The first boom of a ship's mooring arm carries an elbow drive at its tip. Design the plate that joins the two. Datum: the elbow's axis, which is square to the plate.

The boom is a rectangular tube, 500 high, 300 wide, 10 mm wall, with 20 mm outer corner radii. It ends 750 mm from the axis, and the plate lies on its 500 mm side. The drive's flange is 720 mm across and seats on the plate's outer face; its 580 mm gear case passes through. It is held by 24 M24 bolts on a 660 mm circle, half a step off the boom's centreline, which reach 40 mm past the flange.

The drive's brake can put 216 kNm into the plate about the axis. Sideways loads are taken by a box: an 8 mm strip will be welded round the back of the eye, 10 mm inside its edge, with a second plate opposite. Salt air; two a year.

Everything here is in one plane, so the lug is a single profile cut from 40 mm S355 plate. The thickness gives the M24 bolts their full 40 mm of thread.

The eye has a radius of 390 mm, 30 mm more than the drive's flange. The strip's inner face then lies at 372 mm, 30 mm clear of the threaded holes. The bore is 582 mm, 1 mm of play round the case.

From the eye the plate tapers to 440 mm, 1,650 mm from the axis. It thus laps the tube by 900 mm, and at its far end leaves 30 mm above and below for the weld, clear of the rounded corners.

The weakest section is across the bore. With two bolt holes taken off, its modulus is about 1.84 million mm³: 216 kNm gives 118 MPa. At the tube's end the plate is 628 mm high and sees 82 MPa.

CAD program (OpenSCAD, mm):

```openscad
// Main tip lug.

$fn = 96;

// the boom's tube and its lug
height = 500;  // tube height
wall = 10;     // tube wall
start = 750;   // from axis to tube
tip_t = 40;    // lug thickness at tip

// the medium drive at the tip
case_across = 720;
case_bore = 580;
case_ring = [24, 660, 24];  // count, across, hole

module rounds(ring) {
    count = ring[0];
    for (k = [0 : count - 1])
        rotate(360 * (k + 0.5) / count)
            translate([ring[1] / 2, 0])
                circle(d = ring[2]);
}

// A round end at the origin that tapers to a straight end of that height at x = length.
module eye(radius, length, height) {
    hull() {
        circle(radius, $fn = 360);
        polygon([[0, 0], [length, -height / 2], [length, height / 2]]);
    }
}

module case_holes() {
    circle(d = case_bore + 2, $fn = 360);
    rounds(case_ring);
}

linear_extrude(tip_t)
    difference() {
        eye(case_across / 2 + 30, start + 1.8 * height, height - 6 * wall);
        case_holes();
    }
```
